Two of these run along the sides of a welded cart frame, left and right, so 400 are needed a year. Measured from its front outer corner, the rail meets a front rail of 40 mm square tube in a flush corner, and ends at x = 1,100 against an upright post of the same section. Castor plates support it from below at x = 68 and 1,076, and a steel deck lies on top. Two M8 bolts pass down through its middle at x = 160 and 250 to hold a cabinet, each in a welded sleeve of 14 mm outside diameter. It carries 1,500 N spread over its length, and another 700 N near x = 205 when a robot arm on the cabinet swings out. The cart works indoors.

I match the neighbours with 40 x 40 x 2 square tube in S235. It is sawn to length and drilled, and welds all round.

The front end is cut at 45° so that the corner closes without an open tube end. The rear end is square for the post. That makes the rail 1,100 mm on its outer side and 1,060 on the inner. The holes lie on the centre line and go right through, so the same piece turned over serves the other side.

They are 14.2 mm for the 14 mm sleeves; without sleeves, the bolts would squeeze the 2 mm walls together. The hole at x = 250 is also the weakest section. There the two loads make about 180 N m, and the drilled tube has a section modulus of about 2,500 mm³, which gives 72 MPa. That is under a third of the yield strength.

The part in build123d (millimetres):

```python
"""Side rail. Mitred at the front; turned over, it serves the other side."""

from build123d import *

CART_L, CART_W = 1140, 680
TUBE, TUBE_WALL, TUBE_R = 40, 2, 3
CROSS_XS = (280, 700)  # cross rails under the deck
RAIL_Y = (CART_W - TUBE) / 2
SLEEVE_HOLE = 14.2
FLOOR_BOLTS = [(x, s * y) for x, y in ((160, RAIL_Y), (250, RAIL_Y), (CROSS_XS[0], 110)) for s in (-1, 1)]
UP = (Align.CENTER, Align.CENTER, Align.MIN)
CUT = Mode.SUBTRACT


def rods(spots, d, z0, z1, mode=Mode.ADD):
    with Locations(*[(x, y, min(z0, z1)) for x, y in spots]):
        Cylinder(d / 2, abs(z1 - z0), align=UP, mode=mode)


def holes(spots, d, z0, z1):
    rods(spots, d, z0, z1, CUT)


def tube_section(w, h, plane):
    with BuildSketch(plane) as sketch:
        RectangleRounded(w, h, TUBE_R)
        RectangleRounded(w - 2 * TUBE_WALL, h - 2 * TUBE_WALL, TUBE_R - TUBE_WALL, mode=CUT)
    return sketch.sketch


SIDE_RAIL_L = CART_L - TUBE
SIDE_RAIL_HOLES = sorted({x for x, y in FLOOR_BOLTS if abs(y) == RAIL_Y})

with BuildPart() as rail:
    extrude(tube_section(TUBE, TUBE, Plane.YZ), SIDE_RAIL_L)
    split(bisect_by=Plane((TUBE / 2, 0, 0), z_dir=(1, -1, 0)))
    holes([(x, 0) for x in SIDE_RAIL_HOLES], SLEEVE_HOLE, -TUBE, TUBE)

result = rail.part
```
